- Closes the flat water tank of a robot vacuum's mop and hangs the tank under the robot. Full, it weighs about 2 N.
- Datum: floor under the robot's centre; x rearward, z up.
- ABS tank: rim z 9.8, walls 1.5 thick. Front edge x 30, sides y ±96, rear edge an arc of radius 135. Inner baffles reach the rim.
- Robot's belly: flat at z 11.5. Two slots, x 63.6 to 72.4, |y| 103.1 to 106.2. On the inner side of each, a ledge faces up at z 24.
- A soft filler plug with a 9.4 mm neck stands at (92, 50); the belly has room for its head.
- The joint to the tank must be permanent and airtight, or water drips out.
- Owners take the tank off by hand after each use. Wet, with floor grit.
- 100,000 a year.

Only 1.7 mm lies between rim and belly, so the lid is a 1.5 mm plate carried by the tank's baffles. ABS welds to the ABS tank, which gives the airtight joint. A lip 1 mm deep drops inside the walls and centres the lid for welding.

The slots lie outside the tank, so an ear on each side carries a hook up to its ledge. Each arm is 12.7 mm long to the barb and bends about 0.6 mm, a strain of 0.9 %. The barb's underside slopes at 45°, so it holds the 2 N tank but lets go at roughly 9 N a side.

For that pull, each ear continues in a 14 mm wide tab. It steps down to z 5, which leaves 5 mm above it for a fingertip under the belly.

The filler hole is 9 mm, so the plug's neck is squeezed. Steel rises through small windows in the ears to form the barbs, which avoids slides.

CAD program (FreeCAD, mm):

```python
"""Tank lid."""

import FreeCAD as App
import Part
from FreeCAD import Vector
from math import atan2, cos, pi, radians, sin, sqrt, tan

SIDES = (-1, 1)  # left, right
DRAFT = 0.6
SLOPE = tan(radians(DRAFT))
SHUT_OFF = 3  # the draft of edges along which a mould's cavity shuts on its core
TANK_X, TANK_HALF, TANK_R, TANK_Z, TANK_WALL = 30, 96, 135, (3, 9.8), 1.5
TANK_HOOK = (68, 103)
TANK_HOOK_Z = 24
FILLER = (92, 50)
TAB_UNDERSIDE = [(107.3, TANK_Z[1]), (111.3, 5), (119, 5)]


def prism(points, direction):
    """The polygon through the points, extruded."""
    return Part.Face(Part.makePolygon(points + points[:1])).extrude(direction)


def paired(solid):
    return [solid, solid.mirror(Vector(0, 0, 0), Vector(0, 1, 0))]


def barb(catch):
    """A barb's underside, from its tip to the arm."""
    return [(-0.6, catch + 0.8), (0.3, catch - 0.1)]


def flanks(catch, half):
    """A snap arm, and the window under its barb, narrow toward the barb."""
    low, high = catch - 16, catch + 8
    wide = half + 0.15
    narrow = wide - (high - low) * tan(radians(SHUT_OFF))
    points = [(-wide, low), (wide, low), (narrow, high), (-narrow, high)]
    return prism([Vector(-6, y, z) for y, z in points], Vector(12, 0, 0))


def hook(base, catch, half=4):
    """A snap arm on +x of its catch face; the barb reaches 0.6 over the catch at the given height. It lets go on a 45 degree ramp."""
    end = catch + 3.6
    profile = [(0.3, base), (1.85, base), (1.55, end), (0.6, end), (-0.6, catch + 1.2), *barb(catch)]
    arm = prism([Vector(x, -half - 1, z) for x, z in profile], Vector(0, 2 * half + 2, 0))
    return arm.common(flanks(catch, half))


def hook_window(under, catch, half=4):
    """The steel that rises through the base to form a barb's underside."""
    profile = [(0.3 + SLOPE * (catch - under), under), *barb(catch)[::-1], (-1.5, under)]
    blade = prism([Vector(x, -half - 1, z) for x, z in profile], Vector(0, 2 * half + 2, 0))
    return blade.common(flanks(catch, half))


def tank_outline(inset, z):
    """The tank's outline at height z, with rounded corners."""
    x0, r, half, fillet = TANK_X + inset, TANK_R - inset, TANK_HALF - inset, 6 - inset
    # Centre of the fillet between the straight side and the large arc
    cy = half - fillet
    cx = sqrt((r - fillet) ** 2 - cy ** 2)
    a = atan2(cy, cx)
    m = (a + pi / 2) / 2
    ax, ay = r * cos(a), r * sin(a)
    mx, my = cx + fillet * cos(m), cy + fillet * sin(m)
    k = fillet * (1 - sqrt(0.5))

    def line(p, q):
        return Part.LineSegment(Vector(*p, z), Vector(*q, z)).toShape()

    def arc(p, q, s):
        return Part.Arc(Vector(*p, z), Vector(*q, z), Vector(*s, z)).toShape()

    return Part.Face(Part.Wire([
        line((x0, cy), (x0, -cy)),
        arc((x0, -cy), (x0 + k, -half + k), (x0 + fillet, -half)),
        line((x0 + fillet, -half), (cx, -half)),
        arc((cx, -half), (mx, -my), (ax, -ay)),
        arc((ax, -ay), (r, 0), (ax, ay)),
        arc((ax, ay), (mx, my), (cx, half)),
        line((cx, half), (x0 + fillet, half)),
        arc((x0 + fillet, half), (x0 + k, half - k), (x0, cy)),
    ]))


TANK_HOOKS = [App.Placement(Vector(TANK_HOOK[0], s * TANK_HOOK[1], 0), App.Rotation(Vector(0, 0, 1), 90 * s)) for s in SIDES]

z = TANK_Z[1]
top = z + TANK_WALL
x = TANK_HOOK[0]

rim = tank_outline(TANK_WALL + 0.2, z).extrude(Vector(0, 0, -1))
rim = rim.cut(tank_outline(TANK_WALL + 1.4, z).extrude(Vector(0, 0, -1)))
plate = tank_outline(0, z).extrude(Vector(0, 0, TANK_WALL))
seat = Part.makeBox(18, TANK_HOOK[1] + 4 - (TANK_HALF - 3), TANK_WALL, Vector(x - 9, TANK_HALF - 3, z))
seat = seat.makeFillet(2, [e for e in seat.Edges if e.BoundBox.ZLength > 1])

# A finger pulls each hook off its catch by these tabs
(y0, _), (y1, low), (y2, _) = TAB_UNDERSIDE
profile = [(y0 - 0.8, z), *TAB_UNDERSIDE, (y2, low + TANK_WALL), (y1 + 0.7, low + TANK_WALL), (y0 + 0.7, top), (y0 - 0.8, top)]
tab = prism([Vector(x - 8, y, h) for y, h in profile], Vector(16, 0, 0))
narrow = 7 - SLOPE * (top + 1 - TANK_Z[0])
sides = [(x - 7, TANK_Z[0]), (x + 7, TANK_Z[0]), (x + narrow, top + 1), (x - narrow, top + 1)]
tab = tab.common(prism([Vector(u, 100, h) for u, h in sides], Vector(0, 25, 0)))

lid = plate.multiFuse([rim, *paired(seat), *paired(tab)]).removeSplitter()
lid = lid.cut(Part.makeCylinder(4.5, TANK_WALL + 2, Vector(*FILLER, z - 1)))

arm = hook(top, TANK_HOOK_Z)
window = hook_window(z, TANK_HOOK_Z)
lid = lid.multiFuse([arm.transformed(p.toMatrix()) for p in TANK_HOOKS]).removeSplitter()
for p in TANK_HOOKS:
    lid = lid.cut(window.transformed(p.toMatrix()))

result = lid.removeSplitter()
Part.show(result)
```
